- Stiffens the thin roof of a pump's case where the carrying handles pull on it. One lies across the case under the handles' front feet, one under their rear feet.
- Datum: the middle of the roof's underside.
- The roof is 1.5 mm sheet, flat to 105.5 mm on either side. There it bends down into the case's sides.
- The handles' M4 screws come from below, at ±63 mm, through 4.5 mm holes in the roof.
- The pump weighs 18 kg and is nose-heavy. At worst it hangs from one front foot alone: 177 N on a single screw.
- The inside of the case is dry.
- Needed: 400 a year.

Without help, two screws would pull on 1.5 mm sheet far from the sides that hold it. This bar carries their pull outwards. It is a flat piece of stainless 304, 200 × 20 × 6 mm, laser-cut, with two drilled 4.5 mm holes.

- **Length:** its ends lie 5.5 mm short of the roof's bends. They press on the sheet close to the sides, and the bar still lies flat.
- **Thickness:** the bar rests on its ends, and the one nearer the loaded screw takes 177 × 163 / 200 = 144 N. The bar carries 144 N × 37 mm = 5,300 N·mm. At a hole, where 15.5 mm of width is left, that gives 5,300 / 93 mm³ = 57 MPa.
- **Stiffness decides:** the middle bows by about 0.2 mm. A 3 mm bar would bow eight times as much, and a 6 mm aluminium one about three times.
- **Corners:** rounded to 4 mm.

The part in FreeCAD (millimetres):

```python
"""Backing bar. Takes the pull of the handles out to the cover's sides.

The origin is the middle of the face that lies against the roof; z points down into the case.
"""

import FreeCAD as App
import Part
from FreeCAD import Vector

HANDLE_X = 63
BACKING = (200, 20, 6)


def bore(shape, d, start, end, places=((0, 0),)):
    """Flat-bottomed or through holes along z, cut from the shape."""
    holes = [Part.makeCylinder(d / 2, end - start, Vector(x, y, start)) for x, y in places]
    return shape.cut(holes)


length, width, height = BACKING
bar = Part.makeBox(length, width, height, Vector(-length / 2, -width / 2, 0))
corners = [e for e in bar.Edges if e.BoundBox.ZLength > height / 2]
bar = bar.makeFillet(4, corners)
bar = bore(bar, 4.5, 0, height, [(-HANDLE_X, 0), (HANDLE_X, 0)])

result = bar
Part.show(result)
```
